A tracked carrier runs on twin wheels inside its track belts, and each wheel needs two running surfaces that keep metal off the belt. You're designing one of them; 1,000 are needed a year.

Measure from the wheel's middle plane and axis. The aluminium rim is a plain cylinder of 172 mm diameter from 24 to 49 mm, followed by a 1 mm chamfer. At 24 mm its side drops square into a groove 62 mm in diameter. The belt's inner face must run at a radius of 100 mm. Steel guide horns on the belt stand between 9 and 19 mm from the middle plane and reach in to a radius of 78 mm. They mustn't touch in straight running, and must never rub on the aluminium.

In driving the surface carries up to 1.1 kN radially and, in skid turns, 1.6 kN sideways from the horns. It turns at about 210 rpm, in mud, grit and water.

Two contacts matter here: the belt on the outside and the horns on the inner side. One ring of natural rubber covers both. It resists tearing, heats little as it flexes and bonds well to primed aluminium, so it is moulded and vulcanised straight onto the rim. Nothing can then creep or come off sideways.

The tread is 14 mm thick, from the 172 mm rim to the belt's radius of 100 mm, and 27 mm wide. It ends at 49 mm, where the rim's chamfer starts.

On the inner side a lip 2 mm thick turns down over the groove's wall to a radius of 76 mm. The horns reach only to 78 mm, so they meet rubber over their whole height. The lip's face lies at 22 mm, which leaves 3 mm to a horn in straight running. It also gives the bond a second face, square to the side load.

Both tread edges are rounded to 3 mm, because a sharp rubber edge would chip first.

The part in CadQuery (millimetres):

```python
"""Tyre. Vulcanised onto the blasted and primed rim; drawn where it lies on the wheel."""

import cadquery as cq

WHEEL_R = 100
TYRE_W = 27
TYRE_T = 14
TYRE_LIP = (2, 10)
WHEEL_D = 2 * (WHEEL_R - TYRE_T)
WHEEL_GROOVE = (62, -24, 24)

lip, deep = TYRE_LIP
inner, rim = WHEEL_GROOVE[2] - lip, WHEEL_D / 2
tyre = (
    cq.Workplane("XZ")
    .polyline([
        (rim - deep, inner),
        (WHEEL_R, inner),
        (WHEEL_R, inner + TYRE_W),
        (rim, inner + TYRE_W),
        (rim, inner + lip),
        (rim - deep, inner + lip),
    ])
    .close()
    .revolve(360, (0, 0, 0), (0, 1, 0))
    .edges(cq.selectors.RadiusNthSelector(-1))
    .fillet(3)
)

result = tyre
```
